- A drone's belly cover has four cooling slots, and a power board hangs above them. Wet grass throws spray up through the slots. Keep it off the board and let the air through.
- Datum: y aft, z up, x from the centre line.
- Slots: 6 mm wide, y 130 to 170, at x ±18 and ±30, in a skin at about z 87.
- Board: 90 mm wide, y 115 to 213; its lowest terminals are at z 131.
- Between them a plywood ring stiffens the cover. Its underside is at z 115, its side bars are 9 mm wide, and its opening is about 130 mm wide at y 90 and runs from y -12 to y 220.
- A camera lens fills the space forward of y 52.
- Only air and spray bear on this piece. The cover comes off with it for service.
- Sixty a year.

A flat baffle over the slots turns the air fore and aft, while drops hit it and fall back. I glue it under the ring, so it leaves with the cover and the board is free to work on.

It runs from y 90 to y 205, which is 40 mm ahead of the slots and 35 mm behind them. The steepest spray that clears the rear edge rises about 27 mm over 35 mm. It reaches the terminals' height at about y 226, past the board's end at 213.

The sides follow the hull, from about 148 mm wide in front to 122 mm behind, so they rest on the ring's side bars and leave no way up at the flanks. About 26 mm stays open below for the air.

Laser-cut ASA sheet, 0.8 mm thick, is enough because nothing rests on it. It does not swell when wet.

The part in CadQuery (millimetres):

```python
"""Splash plate. x and y are the brief's; the underside is drawn at z = 0 and sits at z 114.2."""

import math
import cadquery as cq

HULL_SKIN = 1.0
PLY = 3
BOND = 0.15  # glue line
HULL = [
    (-463, 0, 156, 156, 2.3),
    (-440, 49, 127, 185, 2.3),
    (-390, 77, 113, 212, 2.3),
    (-300, 97, 99, 249, 2.3),
    (-200, 103, 89, 273, 2.3),
    (-100, 103, 82, 286, 2.3),
    (0, 100, 79, 293, 2.3),
    (100, 96, 82, 292, 2.3),
    (200, 90, 92, 284, 2.3),
    (320, 78, 116, 274, 2.3),
    (450, 62, 147, 267, 2.3),
    (600, 43, 184, 263, 2.25),
    (720, 33, 202, 263, 2.1),
    (790, 27, 211.5, 264.5, 2.0),
    (848, 25, 215, 265, 2.0),
    (900, 25, 215, 265, 2.0),
]
NOSE_Y = HULL[0][0]
BELLY_Z = 118
SPLASH_Y, SPLASH_THICK = (90, 205), 0.8  # over the inlets


def between(rows, at):
    """The row at this value of the first column, on a smooth curve through the rows."""
    k = min(max(sum(row[0] <= at for row in rows) - 1, 0), len(rows) - 2)

    def rate(i, column):
        if i in (0, len(rows) - 1):
            a, b = (rows[0], rows[1]) if i == 0 else (rows[-2], rows[-1])
            return (b[column] - a[column]) / (b[0] - a[0])
        a, b, c = rows[i - 1:i + 2]
        before, after = b[0] - a[0], c[0] - b[0]
        return ((b[column] - a[column]) / before * after + (c[column] - b[column]) / after * before) / (before + after)

    step = rows[k + 1][0] - rows[k][0]
    t = (at - rows[k][0]) / step
    return [(1 + 2 * t) * (1 - t) ** 2 * rows[k][c] + t * t * (3 - 2 * t) * rows[k + 1][c] + step * t * (1 - t) * ((1 - t) * rate(k, c) - t * rate(k + 1,
        c)) for c in range(1, len(rows[0]))]


def hull_rows(inset):
    """The hull's rows, moved inward; they run by the root of the distance from the nose, which rounds it."""
    rows = [(0, *HULL[0][1:])]
    for y, *sizes, full in HULL[1:]:
        if inset:
            slopes = [(b - a) / 2 for a, b in zip(hull_size(y - 1), hull_size(y + 1))]
            sizes = [size + way * inset * math.hypot(1, slope) for size, way, slope in zip(sizes, (-1, 1, -1), slopes)]
        rows.append((math.sqrt(y - NOSE_Y - inset), *sizes, full))
    return rows


def hull_size(y, inset=0):
    return between(hull_rows(inset), math.sqrt(y - NOSE_Y - inset))


def hull_x(y, z, inset=0):
    """Half the hull's width at this place."""
    half, z0, z1, full = hull_size(y, inset)
    return half * max(1 - abs((2 * z - z0 - z1) / (z1 - z0)) ** full, 0) ** (1 / full)


def mirrored_outline(points):
    """A closed outline between a curve on the right of the y axis and its mirror image."""
    left = [(-x, y) for x, y in points[::-1]]
    return (
        cq.Workplane("XY")
        .moveTo(*points[0])
        .spline(points[1:], includeCurrent=True)
        .lineTo(*left[0])
        .spline(left[1:], includeCurrent=True)
        .close()
    )


def steps(a, b, count):
    return [a + (b - a) * k / count for k in range(count + 1)]


SPLASH_Z = BELLY_Z - PLY - SPLASH_THICK

plate = mirrored_outline(
    [(hull_x(y, SPLASH_Z, HULL_SKIN + 2 * BOND), y) for y in steps(*SPLASH_Y, 4)]
).extrude(SPLASH_THICK)

result = plate
```
